A small gearmotor needs a cover that closes its housing from 7.5 to 14 mm above the inner face (the datum; X runs from the wheel axis) and bears the output shaft, a greased 5.85 mm acetal journal at X 0 with its shoulder at 15. The output gear, 18 mm across, reaches 11.9 but is recessed 11.6 mm wide round the journal, with a thrust pad at 11.1; a fixed 2 mm pin at X 11.25 may reach 14.3, and its top gear ends at 12.2. The other half brings 1.6 × 2.2 mm pegs at X −11.3, Y 0 and X 20, Y ±9.2, and 2 × 12 self-cutting screws from the datum at X 25.5, Y ±6.5, where its bosses end at 6.3; M2.5 screws cross at X −9.5, Y ±8.75. The journal presses with 22 N at 90 rpm, and up to 38 N in turns, indoors, and 12,000 covers are made a year.

The journal decides this part. At 22 N, a bore of 6 × 3.4 mm sees 1.1 MPa at 0.03 m/s, and 1.9 MPa in turns. I run greased acetal straight in moulded ABS and save a bush; the wear is to be tested. The 1.3 mm wall is too thin for that length, so an 8.6 mm boss runs from 11.2 to 14.6 mm, partly inside the gear's recess and partly proud of the face. The bore has no draft.

The pin's seat is blind and ends 0.3 mm beyond the outer face. A stud, 4.4 mm across and 1.5 mm high, closes it with 1.2 mm of plastic. A raised pad at 12.3 mm carries the top gear with 0.1 mm play.

The screw bosses reach 1.2 mm past the seam to meet those of the other half. The 2 mm screws then have about 4 mm of full thread. All holes and the gear room are formed from the seam side by one core.

The part in build123d (millimetres):

```python
"""Outer shell. Closes the gear room and bears the output shaft."""

import math
from build123d import *

DRAFT = 0.6  # degrees, on walls, bosses and screw holes; the bearing's bore, the pin's seat and the peg holes have none
LEAD_IN, ROOT_R = 0.3, 0.4
BOX_H, BOX_T, BOX_SEAM, BOX_R, BOX_EDGE = 23, 14, 7.5, 3, 0.8
BOX_NOSE, BOX_TAIL = -13.5, 31.5
BOX_WALL = 1.3
MOUNT_X, MOUNT_PITCH = -9.5, 17.5
MOUNT_HOLE = 3.1  # 0.6 wider than the M2.5 screws, so that the gearbox can be shifted a little as it is mounted
CENTRES = 11.25  # wheel axis to gear pin, and gear pin to motor
RIB = 1.2
STUD_D, STUD_H = 4.4, 1.5  # stud on the outer face, which closes the gear pin's seat
PIN_D, PIN_L, PIN_Z, PIN_END_PLAY = 2, 13.8, 0.2, 0.3  # the gear pin is a needle roller, never over its length, loose between two blind seats
SEAT_PLAY = 0.06
THRUST_H = 0.4
THRUST_D = 4.4
BEARING_BORE, BEARING_D, BEARING_Z, BEARING_L = 6, 8.6, 11.2, 3.4  # the output shaft's greased bearing, moulded in the outer shell: 1.1 MPa at 0.03 m/s
PEGS, PEG_D, PEG_H, PEG_BOSSES = ((-11.3, 0), (20, 9.2), (20, -9.2)), 1.6, 2.2, (2.4, 3.6)
SHELL_SCREWS = ((25.5, 6.5), (25.5, -6.5))
SHELL_PILOT = 1.55
SHELL_BOSS = 4.2
BOSS_SEAM = 6.3
MOUNTS = ((MOUNT_X, MOUNT_PITCH / 2), (MOUNT_X, -MOUNT_PITCH / 2))
UP, DOWN = (Align.CENTER, Align.CENTER, Align.MIN), (Align.CENTER, Align.CENTER, Align.MAX)
SLOPE = math.tan(math.radians(DRAFT))


def drafted(diameter, length, mode=Mode.ADD):
    """A boss or cored hole from the current locations along Z, which narrows to that diameter at its far end."""
    radii = (diameter / 2 + abs(length) * SLOPE, diameter / 2)
    Cone(*(radii if length > 0 else radii[::-1]), abs(length), align=UP if length > 0 else DOWN, mode=mode)


def lead_in(diameter, way):
    """Chamfers the mouth of a bore at the current locations; the bore runs from there along way x Z."""
    radii = (diameter / 2 + LEAD_IN, diameter / 2 - LEAD_IN)[::way]
    Cone(*radii, 2 * LEAD_IN, align=UP if way > 0 else DOWN, mode=Mode.SUBTRACT)


def box_outline(z, inset=0.0):
    with BuildSketch(Plane.XY.offset(z)) as outline:
        with Locations(((BOX_NOSE + BOX_TAIL) / 2, 0)):
            RectangleRounded(BOX_TAIL - BOX_NOSE - 2 * inset, BOX_H - 2 * inset, BOX_R - inset)
    return outline.sketch


def gear_room(peg_boss):
    """The room inside a shell at the seam, with the bosses of motor screws and pegs joined fully to the wall"""
    mount_r = MOUNT_HOLE / 2 + RIB
    with BuildSketch(Plane.XY.offset(BOX_SEAM)) as room:
        with Locations(((BOX_NOSE + BOX_TAIL) / 2, 0)):
            RectangleRounded(BOX_TAIL - BOX_NOSE - 2 * BOX_WALL, BOX_H - 2 * BOX_WALL, BOX_R - BOX_WALL)
        with Locations([(x - mount_r, y + math.copysign(mount_r, y)) for x, y in MOUNTS]):
            RectangleRounded(4 * mount_r, 4 * mount_r, mount_r, mode=Mode.SUBTRACT)
        for x, y in PEGS:
            with Locations((x, y + math.copysign(BOX_WALL, y)) if y else (x - BOX_WALL, y)):
                SlotCenterToCenter(2 * BOX_WALL, peg_boss, rotation=90 if y else 0, mode=Mode.SUBTRACT)
    return room.sketch


ceiling = BOX_T - BOX_WALL
with BuildPart() as shell:
    extrude(box_outline(BOX_SEAM), amount=BOX_T - BOX_SEAM, taper=DRAFT)
    fillet(shell.edges().group_by(Axis.Z)[-1], BOX_EDGE)
    extrude(gear_room(PEG_BOSSES[1]), amount=ceiling - BOX_SEAM, taper=DRAFT, mode=Mode.SUBTRACT)
    with Locations([(x, y, ceiling) for x, y in SHELL_SCREWS]):
        drafted(SHELL_BOSS, BOSS_SEAM - ceiling)
    with Locations((0, 0, ceiling)):
        drafted(BEARING_D, BEARING_Z - ceiling)
    fillet(shell.edges().filter_by_position(Axis.Z, ceiling - 0.01, ceiling + 0.01), ROOT_R)
    with Locations((CENTRES, 0, ceiling)):
        Cylinder(THRUST_D / 2, THRUST_H, align=DOWN)
    with Locations((0, 0, BOX_T)):
        drafted(BEARING_D, BEARING_Z + BEARING_L - BOX_T)
        Hole(BEARING_BORE / 2, BOX_T - BOX_SEAM)
    with Locations((CENTRES, 0, BOX_T)):
        drafted(STUD_D, STUD_H)
    with Locations(Plane.XY.offset(BOX_SEAM)):
        with Locations((CENTRES, 0)):
            Cylinder((PIN_D + SEAT_PLAY) / 2, PIN_Z + PIN_L + PIN_END_PLAY - BOX_SEAM, align=UP, mode=Mode.SUBTRACT)
        with Locations(PEGS):
            Cylinder((PEG_D + SEAT_PLAY) / 2, PEG_H + 2 * LEAD_IN, align=UP, mode=Mode.SUBTRACT)
        with Locations(MOUNTS):
            drafted(MOUNT_HOLE, BOX_T - BOX_SEAM, Mode.SUBTRACT)
    with Locations([(x, y, BOSS_SEAM) for x, y in SHELL_SCREWS]):
        drafted(SHELL_PILOT, ceiling - BOSS_SEAM, Mode.SUBTRACT)
    for x, z, diameter in ((0, BEARING_Z, BEARING_BORE), (CENTRES, ceiling - THRUST_H, PIN_D)):
        with Locations((x, 0, z)):
            lead_in(diameter, 1)

result = shell.part
```
